A bench-mounted hydraulic cutter parts busbar by punching a narrow strip out between two fixed blades. This is the blade that the ram drives down. Heights are from the sill on which the bar lies.
- The hardest bar to cut is copper, 150 mm wide and 10 mm thick, with a shear strength of 185 MPa. The blade must also draw the bar to the centre.
- The fixed edges stand 10 mm apart and need a 0.5 mm gap on each side of the blade.
- A channel 9.2 mm by 155 mm guides the blade.
- The ram gives 196 kN over a 48 mm stroke. Its fork has a slot 9.2 mm wide, with its floor at 105 mm when raised.
- A 13.9 mm cross pin, 14.5 mm below that floor, may lift the blade but must not carry the cut.
- When raised, the blade leaves the lowest 20 mm free for the bar.
- Edges wear, so it must be replaceable.
- 600 a year.

A straight edge would shear 2 × 150 × 10 = 3,000 mm² at once. At 185 MPa that is 555 kN, and the ram has 196 kN. The lower edge is therefore an inverted V with 22° slopes, which meets both edges of the bar first. The need to draw the bar to the centre is missed. A narrower bar slides inwards only if the friction at blade and sill stays below tan 11° = 0.19, and dry copper on steel has 0.36 or more. A 150 mm bar fills the V's mouth, so the blade cannot draw it to the centre; the 155 mm channel only keeps it within 2.5 mm. Slopes of 40° would overcome the friction, but put the crown out of the stroke's reach. The bar must therefore be set central between the table's side guides before the cut. The load peaks as the crown touches the bar: about 860 mm² × 185 MPa = 159 kN.

The crown has a 50 mm radius and lies 46.4 mm above the sill, so the 48 mm stroke carries it through. A sharp apex would lie at 50.3 mm, out of reach.

The blade is 9 mm thick and 154.4 mm wide, to slide in its channel. Both faces shear, so the V is square across the thickness. The 14.5 mm hole clears the pin by 0.3 mm all round, which leaves the slot's floor to do the pushing.

D2 holds an edge. The profile is laser-cut with grinding stock and drilled while soft, then hardened and ground.

CAD program (OpenSCAD, mm):

```openscad
// Moving blade. Both faces shear, so the raked V is square across its thickness.
// The origin is the middle of the top edge, with Y up and Z through the thickness.
// SILL_Z and BLADE_TOP are heights above the bench.

$fn = 96;
eps = 0.01;

SILL_Z = 95;
WINDOW_W = 155;
WINDOW_H = 20;
M14_HOLE = 14.5;
BLADE_T = 9;
BLADE_W = WINDOW_W - 0.6;
BLADE_TOP = 200;
VEE_W = 150;
RAKE = 22;
BLADE_H = BLADE_TOP - SILL_Z - WINDOW_H;
CROWN_R = 50;
CROWN_STEPS = 24;
BLADE_PIN_DROP = 14.5;

// The crown's arc is tangent to both flanks of the V.
CROWN_Y = VEE_W / 2 * tan(RAKE) - BLADE_H - CROWN_R / cos(RAKE);

module outline() {
    crown = [
        for (i = [0 : CROWN_STEPS])
            let (a = 90 + RAKE - 2 * RAKE * i / CROWN_STEPS)
            [CROWN_R * cos(a), CROWN_Y + CROWN_R * sin(a)]
    ];
    polygon(concat(
        [[-BLADE_W / 2, 0], [-BLADE_W / 2, -BLADE_H], [-VEE_W / 2, -BLADE_H]],
        crown,
        [[VEE_W / 2, -BLADE_H], [BLADE_W / 2, -BLADE_H], [BLADE_W / 2, 0]]
    ));
}

difference() {
    linear_extrude(BLADE_T, center = true)
        outline();
    translate([0, -BLADE_PIN_DROP, 0])  // wider than the pin, which only lifts the blade
        cylinder(h = BLADE_T + 2 * eps, r = M14_HOLE / 2, center = true);
}
```
